A digging ladder has a rail that leans at 58 degrees to the horizontal, and a level arm welded to the rail's rear face carries it. The corner between them needs a strut on the right side. One a year.

Use the corner where the rail's rear face meets the arm's top face as the datum. The strut's centreline leaves the rail 126 mm up its face, square to it, and comes down on the arm 238 mm behind the corner. The arm is 25.4 mm wide, and its outer side is flush with the rail's. Nothing may stand out beyond that side. Rail and arm are 6061 tube with a 3.2 mm wall.

If the strut took the whole lifting moment of that side, 318 N m, it would see 2.5 kN, in push or pull.

At 2.5 kN the strut needs little section. A 25.4 mm square 6061 tube with a 3.2 wall has 284 mm², which gives 9 MPa, far below what the metal holds even next to a weld. I choose that size because it matches the arm's width: the sides line up, and the weld runs all round. It is a fillet where the rail's or the arm's face reaches past the strut. Where the sides are flush there is no ledge for one, so the strut's edge is filed to a 2 mm bevel there before welding, and the beads on the outer side are ground flush, as nothing may stand out beyond it.

The tube is sawn from stock. The rail end is cut square, as the strut stands square on the rail. The arm end is mitred to lie flat on the arm's top. The centreline length is 126 x tan 58° = 202 mm.

Both ends are closed by the welds, so hot air trapped inside would blow through the last of the bead. A 3 mm vent in one side wall, 70 mm from the rail, lets it out.

CAD program (CadQuery, mm):

```python
"""Right brace. The origin is the middle of the end on the rail, 126 up the rail's face from the corner; X points to the outer side, Y along the strut to the arm, and Z up along the rail."""

import math
import cadquery as cq

TUBE = 50.8
SLIM = 25.4
WALL = 3.2
VENT = 3
PIVOT_Z = 412
LADDER_ANGLE, HEAD_Z = 58, 664
TIE_US = (-125, -352)
BOX_BRACE_AT = 70

angle = math.radians(LADDER_ANGLE)
BRACE_Z = HEAD_Z + TIE_US[0] * math.sin(angle) - TUBE / 2 * math.cos(angle)
BRACE_L = (BRACE_Z - PIVOT_Z - TUBE / 2) / math.cos(angle)

mitre = SLIM / 2 * math.tan(angle)

# the strut from the side, with its mitred end, then hollowed
brace = (
    cq.Workplane("YZ")
    .polyline([
        (0, -SLIM / 2),
        (BRACE_L - mitre, -SLIM / 2),
        (BRACE_L + mitre, SLIM / 2),
        (0, SLIM / 2),
    ])
    .close()
    .extrude(SLIM / 2, both=True)
    .faces("<Y")
    .workplane(origin=(0, 0, 0))
    .rect(SLIM - 2 * WALL, SLIM - 2 * WALL)
    .cutThruAll()
)

# on the right, a vent for welding
vent = (
    cq.Workplane("YZ", origin=(-SLIM / 2, BOX_BRACE_AT, 0))
    .circle(VENT / 2)
    .extrude(WALL + 1)
)

result = brace.cut(vent)
```
